Back half of a talking toy's egg-shaped body; 100,000 a year, indoors. Datum: table and upright axis, mm.

- Front half: meets it on the axis plane. Radius 48 at 30 up, 53 at 56, 44 at 94. Its 5.2 bosses end 14 ahead of the axis, at 33 out/73 up and 38 out/44 up, and take 2.6 x 8 screws with 4.9 heads. Its 1 x 1.5 tongue runs from 28 to 36 up.
- Base: grips a ledge between 24.3 and 26.2 up, outside radius 40. The deck on top of it has a notch at the back, 2.3 wide, from radius 41.2 out.
- Collar: flange of radius 43.2, from 87.2 to 89 up, below a skirt of radius 41.6. It has a notch at the back, 2.3 wide.
- Side panels: ellipses 61.6 x 46, square to pivots at 45.7 out/90 up that rise 22 degrees; centres 19.2 down the panel.
- Speaker: 40 x 13, 65 up, on a foam ring.
- Switch knob: 2 square, 2.7 right of centre seen from behind, 38.3 up, slides 2, ends 50.5 behind; the switch's board ends 43.8 behind. Charging light: 4.2 left, 36.9 up.
- Load: 90 N pull on either arm.

This half has to close over fixed parts, carry the speaker and look clean. It is ABS, injection moulded and pulled straight back, with a 2.2 mm wall.

Four screws go in from behind. Their heads lie in wells 5.6 mm across, inside tubes that reach forward and slip over the front half's bosses with a lead-in. Webs from the lower tubes to the wall stiffen the edges of the panel windows against a pull on an arm.

The speaker sits in a round seat behind 37 holes of about 2 mm, small enough to keep fingers off the cone. Two bosses beside it take a clamp. A plain step behind the speaker's edge would make the outer ring 3.2 mm thick where it meets the 2.2 mm wall, and leave a sink mark round the holes. So the seat is a ring of its own, 34.4 to 36.8 mm across and so 1.2 mm thick, with a groove down to the wall between it and the outer ring. With their draft, the two rings are 1.3 to 1.5 mm thick at the wall.

The knob is only 7 mm long, so the wall steps inward round it: a recess of 16 x 9 mm with a 1.5 mm floor. The knob then ends level with the back and isn't knocked. The light has its own hole there.

Ribs at the top trap the collar's flange, and the ledge at the foot is 1.6 to 2 mm thick.

The model, in FreeCAD:

```python
"""Body rear."""

import math
import FreeCAD as App
import Part
from FreeCAD import Vector

WALL, INNER_WALL, RIB, PLAY, DRAFT, LEAD_IN = 2.2, 1.8, 1.2, 0.15, 0.7, 0.3
PILOT_D = 2.05
CLEAR_D = 2.9
BOSS_D = 5.2
WELL_D, WELL_OUT_D, WELL_FLOOR, WELL_SOCKET = 5.6, 8, 1.6, 1.5  # wells for the screw heads
BOARD_T = 1.6
NECKLINE_BLEND = 0.6
TONGUE_T, TONGUE_H = 1, 1.5
COLLAR_Z = 106
COLLAR_SUNK = 1.4
SKIRT_Z, SKIRT_R, SKIRT_X, COLLAR_FOOT_Z, COLLAR_FLANGE_R = 95.4, 41.5, 32.3, 87.2, 43.2  # skirt and flange, caught between two ribs of the body
RIB_WEB_X = (25, 30.5)
KEY_RIB_W, DECK_NOTCH_R = 2, 41.2  # keys at front and back that stop collar and deck from turning in their seats
BODY = [(42.6, 20.6), (48.1, 30), (52.1, 44), (52.9, 56), (50.1, 77), (43.8, 94), (36, 108)]
SEAM_Z = 24.3
LEDGE_R = 40
NECKLINE_Z = 96
NECKLINE_R = 120
BODY_SCREWS, BODY_JOINT_Y, GUSSET_Y = [(s * x, z) for x, z in ((33, 73), (38, 44)) for s in (1, -1)], -14, 20
BODY_TONGUE_Z = (28, 36)
SPEAKER_Z = 65
SPEAKER_D = 40
SPEAKER_H = 13
SPEAKER_SEAT_Y = 42.5
CLAMP_X = 26
FOAM_FITTED = 1.05
GRILLE_D = 2
GRILLE_PITCH = 4.8
SPEAKER_BACK_Y = SPEAKER_SEAT_Y - FOAM_FITTED - SPEAKER_H
SHOULDER_AT, SHOULDER_TILT = (45.7, 0, 90), 22
SIDE_X = 19.2
SIDE_L = 61.6
SIDE_W = 46
DECK_Z = 26.25
BOARDS_Z = 34.5
POWER_X, POWER_TRAVEL, BAY_W, BAY_H, BAY_Y, BAY_Z = -2.7, 2, 16, 9, 45.5, BOARDS_Z + 3.6
POWER_H = 4.4
KNOB_W = 2
CHARGE_LIGHT_X, CHARGE_LIGHT_D = 4.2, 1.6
O, X, Y, Z = Vector(0, 0, 0), Vector(1, 0, 0), Vector(0, 1, 0), Vector(0, 0, 1)
SHOULDER = App.Placement(Vector(*SHOULDER_AT), App.Rotation(Y, 90 - SHOULDER_TILT))


def tan(degrees):
    return math.tan(math.radians(degrees))


def between(rows, at):
    """The second column of rows where the first has this value."""
    k = min(max(sum(1 for r in rows if r[0] <= at), 1), len(rows) - 1)
    (a, u), (b, v) = rows[k - 1], rows[k]
    return u + (v - u) * (at - a) / (b - a)


def spline(points):
    """A smooth edge through these points."""
    curve = Part.BSplineCurve()
    curve.interpolate(points)
    return curve.toShape()


def upright(rows, y=0):
    """Points of a profile, stood up across Y."""
    return [Vector(r, y, z) for r, z in rows]


def inset(rows, depth, z0, z1, count=16):
    """Points of a profile, moved inward by depth, from height z0 to z1."""
    edge = spline([Vector(r, z, 0) for r, z in rows])
    curve = edge.Curve
    length = curve.length()
    fine = []
    for k in range(201):
        u = curve.parameterAtDistance(length * k / 200, curve.FirstParameter)
        fine.append(edge.valueAt(u) + Z.cross(edge.tangentAt(u)) * depth)
    t0, t1 = (between([(p.y, k) for k, p in enumerate(fine)], z) for z in (z0, z1))
    steps = [t0 + (t1 - t0) * k / (count - 1) for k in range(count)]
    return [(between([(k, p.x) for k, p in enumerate(fine)], t), between([(k, p.y) for k, p in enumerate(fine)], t)) for t in steps]


def turned(curve=(), corners=(), start=90):
    """A solid turned about Z: a smooth curve, closed by straight lines through the corners."""
    curve, corners = upright(curve), upright(corners)
    if curve:
        wire = Part.Wire([spline(curve)] + Part.makePolygon([curve[-1], *corners, curve[0]]).Edges)
    else:
        wire = Part.makePolygon([*corners, corners[0]])
    return Part.Face(wire).revolve(O, Z, 360).rotated(O, Z, start)


def placed(shape, at, way):
    """A shape drawn along Z, moved to a point and turned to face this way."""
    return shape.transformed(App.Placement(Vector(*at), App.Rotation(Z, way)).toMatrix())


def peg(at, way, d, length, draft=DRAFT):
    """A round boss or hole, d across where it starts, that widens by its draft."""
    if draft:
        return Part.makeCone(d / 2, d / 2 + length * tan(draft), length, Vector(*at), way)
    return Part.makeCylinder(d / 2, length, Vector(*at), way)


def bore(at, way, d, depth, draft=DRAFT):
    """A cored hole with a lead-in, d across at its mouth, that narrows by its draft."""
    r = d / 2
    return placed(turned(corners=[(0, -0.1), (r + LEAD_IN + 0.1, -0.1), (r, LEAD_IN), (r - (depth - LEAD_IN) * tan(draft), depth), (0, depth)]), at, way)


def rounded(w, h, r, z):
    """A rectangle with rounded corners at height z."""
    a, b = w / 2 - r, h / 2 - r
    arcs = [Part.makeCircle(r, Vector(x, y, z), Z, 90 * k, 90 * k + 90) for k, (x, y) in enumerate([(a, b), (-a, b), (-a, -b), (a, -b)])]
    edges = []
    for k in range(4):
        edges += [Part.makeLine(arcs[k - 1].Vertexes[-1].Point, arcs[k].Vertexes[0].Point), arcs[k]]
    return Part.Wire(edges)


def slab(at, way, w, h, length, draft=DRAFT, r=0):
    """A rib, pad or pocket along Y, w along X by h where it starts, that widens by its draft; r rounds its corners."""
    grow = length * tan(draft)
    if r:
        return placed(Part.makeLoft([rounded(w, h, r, 0), rounded(w + 2 * grow, h + 2 * grow, r + grow, length)], True, True), at, way)
    x, y, z = at
    (y0, g0), (y1, g1) = sorted([(y, 0), (y + way.y * length, grow)])
    return Part.makeWedge(
        x - w / 2 - g0, y0, z - h / 2 - g0, z - h / 2 - g1, x - w / 2 - g1,
        x + w / 2 + g0, y1, z + h / 2 + g0, z + h / 2 + g1, x + w / 2 + g1)


def oval(x, length, width, z0, z1, draft):
    """An elliptical prism along Z that narrows upward by its draft; the sizes hold 5 below z = 0."""
    wires = []
    for z in (z0, z1):
        ellipse = Part.Ellipse(Vector(x, 0, z), length / 2 - (z + 5) * tan(draft), width / 2 - (z + 5) * tan(draft))
        wires.append(Part.Wire([ellipse.toShape()]))
    return Part.makeLoft(wires, True, True)


def body_form(depth, start=90):
    """The body, smaller all round by depth."""
    return turned(inset(BODY, depth, SEAM_Z + 1, COLLAR_Z - 1), [(0, COLLAR_Z - 1), (0, SEAM_Z + 1)], start=start)


def skin_of(shell):
    """A shell's outer face."""
    return max(shell.Faces, key=lambda face: face.Area)


def well(x, z, y, length):
    """The tube round a screw's well in a rear shell, with a lead-in at its tip, and the holes in it."""
    r, tip = WELL_OUT_D / 2, 2 * LEAD_IN
    tube = placed(turned(corners=[(0, 0), (r - tip, 0), (r, 2 * tip), (r + length * tan(DRAFT), length), (0, length)]), (x, y - WELL_SOCKET, z), Y)
    return tube, [peg((x, y + WELL_FLOOR, z), Y, WELL_D, length), peg((x, y - 1, z), Y, CLEAR_D, 4, 0), peg((x, y, z), -Y, BOSS_D + 2 * PLAY, 3, 3)]


def seam_form(right, y0, y1):
    """A shell's section at its seam, between these points and their mirror image, drawn along Y."""
    left = upright([(-r, z) for r, z in right], y0)
    right = upright(right, y0)
    wire = Part.Wire([spline(right), Part.makeLine(right[-1], left[-1]), spline(left[::-1]), Part.makeLine(left[0], right[0])])
    return Part.Face(wire).extrude(Y * (y1 - y0))


def side_windows():
    window = oval(SIDE_X, SIDE_L, SIDE_W, -25, 15, DRAFT)
    return [window.transformed((App.Placement(O, App.Rotation(Z, turn)) * SHOULDER).toMatrix()) for turn in (0, 180)]


def body_half():
    """The bare front half of the body: skin, the ledge and key for the deck, the ribs and key for the collar, the neckline and the windows of the side panels."""
    ledge = upright([(LEDGE_R + 0.8, SEAM_Z + 1.7), (LEDGE_R, SEAM_Z + 1.3), (LEDGE_R, SEAM_Z + 0.45), (LEDGE_R + 0.8, SEAM_Z + 0.12)])
    skin, room = upright(inset(BODY, 0, SEAM_Z, COLLAR_Z - 1)), upright(inset(BODY, WALL, SEAM_Z + 2, SKIRT_Z - 2.6))
    seat = upright(inset(BODY, COLLAR_SUNK - 0.2, SKIRT_Z, COLLAR_Z - 1, 3))
    below, above, tip = COLLAR_FOOT_Z - 0.05, COLLAR_FOOT_Z + INNER_WALL + 0.1, SKIRT_R + 0.1 + PLAY

    ribs = turned(corners=[(tip - 1, below - 0.45), (tip - 0.2, below - 0.05), (COLLAR_FLANGE_R + 0.3, below), (tip + 3.2, below + 1.1), (tip + 3.9, below - 1.4), (tip - 1, below - 1.3)])
    ribs = ribs.multiFuse([
        turned(corners=[(tip, above + 0.35), (tip + 0.5, above + 0.04), (tip + 2.7, above - 0.02), (tip + 1.3, above + 2.7), (tip, above + 1.4)]),
        slab((0, -SKIRT_R + 0.5, COLLAR_FOOT_Z + INNER_WALL / 2), -Y, KEY_RIB_W, INNER_WALL + 0.4, 3.5),
    ])
    ribs = ribs.common(slab((0, -20, COLLAR_FOOT_Z), -Y, 2 * SKIRT_X - 1, 12, 30))
    form = body_form(0.9)
    webs = [slab((s * x, -math.sqrt(tip ** 2 - x * x), below - 3.6), -Y, RIB, 5.6, 10).common(form) for x in RIB_WEB_X for s in (1, -1)]

    profile = Part.Wire([
        spline(skin),
        Part.makeLine(skin[-1], seat[-1]),
        Part.Arc(*seat[::-1]).toShape(),
        Part.makeLine(seat[0], room[-1]),
        spline(room[::-1]),
        *Part.makePolygon([room[0], *ledge, skin[0]]).Edges,
    ])
    half = Part.Face(profile).revolve(O, -Z, 180)
    key = slab((0, -DECK_NOTCH_R - PLAY, DECK_Z + 0.7), -Y, KEY_RIB_W, 2.4, 3.2)  # the key for the deck
    half = half.multiFuse([ribs, *webs, key])
    centre = Vector(0, 2, NECKLINE_Z + NECKLINE_R + 0.75)
    half = half.cut(peg(centre, -Y, 2 * NECKLINE_R, 60, 1).rotated(centre, Y, 90))
    neckline = max(skin_of(half).Edges, key=lambda edge: edge.CenterOfMass.z)
    half = half.makeFillet(NECKLINE_BLEND, [neckline])
    return half.cut(side_windows())


def gussets():
    """Webs from the lower screws' tubes to the wall, which stiffen the windows' edges against a pull on the arms."""
    return [slab((x + math.copysign(7, x), GUSSET_Y, z + up), Y, 14, RIB, 18) for x, z in BODY_SCREWS[2:] for up in (-1.6, 1.6)]


def body_tongue(depth, grow, y0, y1):
    """The body's section at the seam below the side panels, smaller by depth."""
    return seam_form(inset(BODY, depth, BODY_TONGUE_Z[0] - grow, BODY_TONGUE_Z[1] + grow, 6), y0, y1)


def bay(grow=0.0):
    """The recess round the power switch and the charging light."""
    return slab((0, BAY_Y - grow, BAY_Z), Y, BAY_W + 2 * grow, BAY_H + 2 * grow, 12, 2, 2.5 + grow)


wells = [well(x, z, BODY_JOINT_Y, 66) for x, z in BODY_SCREWS]
grille = [(ring * GRILLE_PITCH * math.sin(k * math.tau / max(6 * ring, 1)), ring * GRILLE_PITCH * math.cos(k * math.tau / max(6 * ring, 1))) for ring in range(4) for k in range(max(6 * ring, 1))]
top = BOARDS_Z + BOARD_T

inside = peg((0, SPEAKER_SEAT_Y - 4, SPEAKER_Z), Y, SPEAKER_D + 0.6 + 2 * RIB, 15)
inside = inside.cut(bore((0, SPEAKER_SEAT_Y - 4, SPEAKER_Z), Y, SPEAKER_D + 0.5, 16))  # runs on to the wall as a groove round the seat
seat = peg((0, SPEAKER_SEAT_Y, SPEAKER_Z), Y, SPEAKER_D - 3.2, 12)  # the seat, a thin ring of its own that leaves no sink mark
seat = seat.cut(peg((0, 55, SPEAKER_Z), -Y, SPEAKER_D - 5.9, 15))
inside = inside.multiFuse([
    seat,
    *(tube for tube, _ in wells),
    *gussets(),
    *(peg((x, SPEAKER_BACK_Y, SPEAKER_Z), Y, BOSS_D, 20) for x in (CLAMP_X, -CLAMP_X)),
    bay(1.5),
])
inside = inside.common(body_form(0.9, -90))

part = body_half().rotated(O, Z, 180)
part = part.cut(body_tongue(WALL - TONGUE_T - 0.15, 0.3, -1, TONGUE_H + 0.2))
part = part.fuse(inside)
part = part.cut([bay(), *(hole for _, holes in wells for hole in holes)])
part = part.cut([peg((x, 45, SPEAKER_Z + z), Y, GRILLE_D - 0.1, 10) for x, z in grille])
part = part.cut([bore((x, SPEAKER_BACK_Y, SPEAKER_Z), Y, PILOT_D, 12) for x in (CLAMP_X, -CLAMP_X)])
part = part.cut(slab((POWER_X, BAY_Y - 2, top + POWER_H / 2), Y, KNOB_W + POWER_TRAVEL + 0.8, KNOB_W + 0.8, 3, 0, 0.4))
part = part.cut(peg((CHARGE_LIGHT_X, BAY_Y - 2, top + CHARGE_LIGHT_D / 2), Y, CHARGE_LIGHT_D, 3, 0))

result = part.removeSplitter()
Part.show(result)
```
